Where a robot's tool flange turns over its fixed wrist, a ring closes the gap and gives the wrist's seal something to run on. It needs to look good for years of oil, wipes and knocks. 200 a year.

Heights are from the wrist's fixed face:
- A fixed neck, 88 mm across, rises through the ring's middle.
- A PTFE-faced foam seal lies on the fixed face, 91 to 95 mm across and 1.5 mm thick when free. It works at about 1 mm.
- The flange above is 104 mm across. Its underside is at 8 mm, with a rim 92.34 mm across standing 1.2 mm down from it.
- Eight M2.5 screws come down through the flange, evenly spaced on a 98 mm circle. Their tips end at 3 mm.
- It turns ±175° at up to 135° a second, with no load but seal drag.

The seal sets the height. A ring 7 mm high under the flange leaves 1 mm to the fixed face, which squeezes the foam by a third. Its flat lower face is the seal's track, so I choose 304 stainless: it needs no coating that could wear through, and it polishes well. It is turned from tube to avoid boring out a solid bar.

The bore is 90 mm, 1 mm clear of the neck all round, and its small chamfer ends at 90.6, inside the seal's 91. The outside follows the flange at 104. A counterbore, 92.4 mm across and 1.5 deep, centres on the flange's rim and is deeper than it, so the flat faces meet first. The M2.5 threads run right through, and the screws engage 5 mm, twice their diameter.

CAD program (CadQuery, mm):

```python
"""Flange ring. z = 0 is its lower face, 1 mm above the wrist's fixed face; z points to the flange."""

import cadquery as cq

EDGE = 0.3
SPIGOT = 1.5
SMALL_FLANGE_D = 88
FLANGE_D = 104
RING_H = 7
RING_PCD = 98
RING_SCREW = (2.5, 20)
RECESSES = 8

FLANGE_ROOM = SMALL_FLANGE_D + 2


def is_outside(edge):
    """All the ring's round edges but the one in the spigot recess's inside corner."""
    in_recess = abs(edge.Center().z - (RING_H - SPIGOT)) < 0.01
    return not (in_recess and edge.radius() > FLANGE_ROOM / 2 + 0.1)


ring = (
    cq.Workplane("XY")
    .circle(FLANGE_D / 2)
    .extrude(RING_H)
    .faces(">Z")
    .workplane()
    .cboreHole(FLANGE_ROOM, FLANGE_ROOM + 2.4, SPIGOT)
    .edges("%CIRCLE")
    .filter(is_outside)
    .chamfer(EDGE)
)

ring = (
    ring.faces(">Z")
    .workplane(origin=(0, 0, RING_H))
    .polarArray(RING_PCD / 2, 0, 360, RECESSES)
    .hole(RING_SCREW[0])
)

result = ring
```
